- Holds a pipette's volume counter together as a unit, and lets the user read it.
- Heights are from the floor of the handle's bore, on the drums' axis.
- Handle: 18.2 mm bore, 18.6 at the frame's top; a 6.6 mm slot centred 8.4 mm behind the axis; a front opening 7 mm wide, up to 22.1. The unit goes in from above and must be releasable.
- Three drums, 14.6 mm across, from 3 to 19.2. The lowest has a 9.8 mm journal down to 0.2, braked by a 9.5 x 1.5 mm rubber ring. Its 0.2 µL ticks need an index.
- Two 6 mm pinions on a 1.5 x 20 mm pin, 8.4 mm behind the axis, standing at 1.
- Cover: rests at 21.9, with a 3 mm wide catch on each side, 1.2 mm lower. The dial's end stop presses it with 300 N.
- 70% ethanol comes in through the front opening. 50,000 a year.

If the frame itself is clear, the front needs no separate window. I mould it in polycarbonate as a cup with 1.5 mm walls and a 15 mm bore, 0.2 mm clear of the drums all round. Its resistance to ethanol is to be tested.

The end-stop load runs down the walls. At the weakest level, through the cover's two eyes, about 43 mm² is left beside the openings, not counting the springy front: 300 / 43 = 7 MPa.

The 3 mm floor holds the brake. A 12.3 mm recess leaves 1.25 mm round the journal for a 1.5 mm cord, so the ring grips all round. The pin stands in a blind hole and can't fall through.

The rear is open for the pinions, and a lug in the handle's slot stops the frame turning. At the front, two slits free a tongue 12 mm long. Its barb hooks about 0.4 mm deep under the top of the opening and can be pressed back through it. A 0.4 mm wide groove at the front is the index for the ticks.

CAD program (CadQuery, mm):

```python
"""Counter frame. A clear cup, open at the rear, whose front is the window and whose floor holds the friction ring."""

import cadquery as cq
from math import radians, tan

DRAFT = 0.55
LEAN = tan(radians(DRAFT))
WHEEL_BORE = 18.2
SLOT_W = 6.6
MODULE = 0.6
DRUM_TEETH = 20
PINION_TEETH = 8
AXLE_HOLE = 1.55
AXLE_FLOOR = 1
JOURNAL_D, FRICTION_GLAND_D, FRICTION_GLAND_H = 9.8, 12.3, 2
AXLE_X = MODULE * (DRUM_TEETH + PINION_TEETH) / 2
FRAME_D, FRAME_FLOOR, FRAME_H, FRAME_BORE, COVER_SPIGOT, CATCH_W, CATCH_DROP = 18, 3, 21.9, 15, 2.3, 3, 1.2
TONGUE_L, TONGUE_ANGLE = 12, 56
EYE_W, EYE_Z = CATCH_W + 0.3, (FRAME_H - COVER_SPIGOT - 0.2, FRAME_H - CATCH_DROP + 0.15)


def wedge(x0, x1, width, z0, z1):
    """A rectangular core or rib, of these sizes at z0, that narrows toward z1."""
    less = 2 * LEAN * abs(z1 - z0)
    return (
        cq.Workplane("XY", origin=((x0 + x1) / 2, 0, z0))
        .rect(x1 - x0, width)
        .workplane(offset=z1 - z0)
        .rect(x1 - x0 - less, width - less)
        .loft(ruled=True)
    )


def frame_openings():
    """Room for the pinions at the rear, and the slits that make the window a springy tongue."""
    slit = wedge(-10, -6, 1.25, FRAME_H, FRAME_H - TONGUE_L)
    openings = [wedge(5.5, 14, SLOT_W + 0.8, FRAME_H, FRAME_FLOOR)]
    for way in (1, -1):
        openings.append(slit.rotate((0, 0, 0), (0, 0, 1), way * TONGUE_ANGLE / 2))
    return openings


r, bore, bearing = FRAME_D / 2, FRAME_BORE / 2, JOURNAL_D / 2 + 0.1

frame = (
    cq.Workplane("XZ")
    .polyline([
        (bearing, 0), (r, 0), (r + LEAN * FRAME_H, FRAME_H), (bore + LEAN * FRAME_H, FRAME_H),
        (bore, FRAME_FLOOR), (bearing, FRAME_FLOOR),
    ])
    .close()
    .revolve(360, (0, 0, 0), (0, 1, 0))
    .edges("%CIRCLE")
    .edges(cq.selectors.RadiusNthSelector(1))  # the foot of the bore
    .fillet(0.15)
)

# a lug that keys the frame in the handle
lug = cq.Workplane("XY", origin=(AXLE_X, 0, 0)).circle(SLOT_W / 2 - 0.1).extrude(FRAME_FLOOR)
frame = frame.union(lug)

for opening in frame_openings():
    frame = frame.cut(opening)

gland = cq.Workplane("XY", origin=(0, 0, FRAME_FLOOR)).circle(FRICTION_GLAND_D / 2).extrude(-FRICTION_GLAND_H)
frame = frame.cut(gland)

# blind, as is the cover's hole, so that the axle is captive
axle_hole = (
    cq.Workplane("XY", origin=(AXLE_X, 0, FRAME_FLOOR))
    .circle(AXLE_HOLE / 2)
    .extrude(-(FRAME_FLOOR - AXLE_FLOOR))
)
frame = frame.cut(axle_hole)

# catches under the top of the display window, and is pressed back through it
barb = (
    cq.Workplane("XZ", origin=(-r, 0, FRAME_H))
    .polyline([(0.5, -2.7), (-0.1, -2.7), (-0.75, -0.5), (-0.75, 0), (0.5, 0)])
    .close()
    .extrude(CATCH_W / 2, both=True)
)
frame = frame.union(barb)

# eyes for the cover's catches
eyes = cq.Workplane("XY", origin=(0, 0, EYE_Z[0])).rect(EYE_W, 2 * WHEEL_BORE).extrude(EYE_Z[1] - EYE_Z[0])
frame = frame.cut(eyes)

# the index that the fine ticks are read against
index = cq.Workplane("XY", origin=(-r, 0, 0)).rect(0.6, 0.4).extrude(FRAME_FLOOR + 1.5)
frame = frame.cut(index)

result = frame
```
